A zoom lens block hangs between two short shafts and tilts with them. Design the piece that joins block and shafts. The datum is the point where the tilt axis crosses the lens axis; x runs to the rear.

- Block: body 44 wide, underside 27 below the datum, with M3 threads in it at x = −15 and 25, 12 to each side. From x = −22 to 33 nothing else sticks out of it.
- Shafts: flanges 27 across seat 28 out on each side, with an 11.95 pilot 1.8 long and three M2 screws evenly spaced at 10.3 radius, one of them straight up. On the left a 2 mm dowel, 10.3 straight below the axis, carries the torque.
- The two shafts must lie in one line, since each runs in its own ball bearing.
- Leads: one 2.4 thick comes in through the hollow right shaft and runs rearward beside the block; one 1.6 thick runs along the block's left side.
- Room: 34 below the datum, screw heads included. Its lower corners are rounded to 18 radius, about centres 14 out and 16 below the datum.
- Loads: 3 N m about the tilt axis through the left side only; 50 N sideways, 45 ahead of the axis.

4,000 wanted each year.

The shape is a U under the block, so it is cut from 2 mm steel by laser and bent twice. Its floor, 54 long, takes four M3 screws up into the block. The cheeks taper to 30 wide round the shafts.

Bending alone can't put two shafts in line: half a degree of error over a 27 mm cheek is 0.24 mm. The U is therefore bent 0.3 too wide on each side, and the outer faces are ground parallel to 56 apart. The 12 mm seats are then reamed in line. The cheeks end up 1.7 thick, enough for about four M2 threads.

At 3 N m the dowel presses on the left cheek with 291 N. Over 2 x 1.7 mm that is 86 MPa, below the yield of this mild steel. Inside, 4.3 mm stays free on each side of the block for the leads. Outside, the bends have 4 mm radius and clear the room's rounded corners by 0.3 mm, so they must not be made sharper.

CAD program (CadQuery, mm):

```python
"""Lens cradle."""

import math
import cadquery as cq

SEAT_STOCK = 0.3
DOWEL = (2, 5)
TILT_BEARING = (12, 21, 5, 14.9)
TRUNNION_PCR = 10.3
BLOCK = (44, 54)
CRADLE_T, CRADLE_Y, CRADLE_X, CRADLE_TOP_R, CRADLE_BEND = 2, 28, (-22, 32), 15, 2
CRADLE_BENT, CRADLE_GROUND_Z = CRADLE_Y + SEAT_STOCK, -15.5  # half width as bent; the cheeks are ground to CRADLE_Y above that height
BLOCK_SCREWS = [(x, y) for x in (-15, 25) for y in (-12, 12)]


def polar(r, angle):
    return r * math.cos(math.radians(angle)), r * math.sin(math.radians(angle))


TRUNNION_SCREWS = [polar(TRUNNION_PCR, a) for a in (90, 210, 330)]
DOWEL_AT = polar(TRUNNION_PCR, 270)


def channel(half_width, bottom, bend):
    """A block along the cradle, up to its top, with its two lower edges rounded."""
    return (
        cq.Workplane("XY", origin=(CRADLE_X[0], 0, bottom))
        .box(CRADLE_X[1] - CRADLE_X[0], 2 * half_width, CRADLE_TOP_R - bottom, centered=(False, True, False))
        .edges("|X and <Z")
        .fillet(bend)
    )


def cradle_side():
    """The outline of the lens cradle seen from the side, through its whole width."""
    root = -BLOCK[1] / 2 + CRADLE_BEND
    return (
        cq.Workplane("XZ")
        .polyline([
            (CRADLE_X[0], under),
            (CRADLE_X[1], under),
            (CRADLE_X[1], root + 5),
            (CRADLE_TOP_R, 0),
            (CRADLE_TOP_R, CRADLE_TOP_R),
            (-CRADLE_TOP_R, CRADLE_TOP_R),
            (-CRADLE_TOP_R, 0),
            (CRADLE_X[0], root + 5),
        ])
        .close()
        .extrude(BLOCK[1], both=True)
        .edges("|Y and >Z")
        .fillet(10)
    )


under, outer = -BLOCK[1] / 2 - CRADLE_T, CRADLE_BEND + CRADLE_T
cradle = (
    channel(CRADLE_BENT, under, outer)
    .cut(channel(CRADLE_BENT - CRADLE_T, under + CRADLE_T, CRADLE_BEND))
    .intersect(cradle_side())
)

# ground parallel, so the two journals lie in line
cradle = cradle.cut(
    cq.Workplane("XY", origin=(0, 0, CRADLE_GROUND_Z))
    .pushPoints([(0, side * (CRADLE_Y + 1)) for side in (-1, 1)])
    .box(4 * CRADLE_X[1], 2, BLOCK[1], centered=(True, True, False))
)

trunnion_holes = (
    cq.Workplane("XZ")
    .circle(TILT_BEARING[0] / 2)
    .pushPoints(TRUNNION_SCREWS)
    .circle(2 / 2)
    .extrude(CRADLE_Y, both=True)
)
dowel_hole = cq.Workplane("XZ").pushPoints([DOWEL_AT]).circle(DOWEL[0] / 2).extrude(CRADLE_Y)
block_holes = (
    cq.Workplane("XY", origin=(0, 0, under))
    .pushPoints(BLOCK_SCREWS)
    .circle(3.4 / 2)
    .extrude(CRADLE_T)
)

result = cradle.cut(trunnion_holes).cut(dowel_hole).cut(block_holes)
```
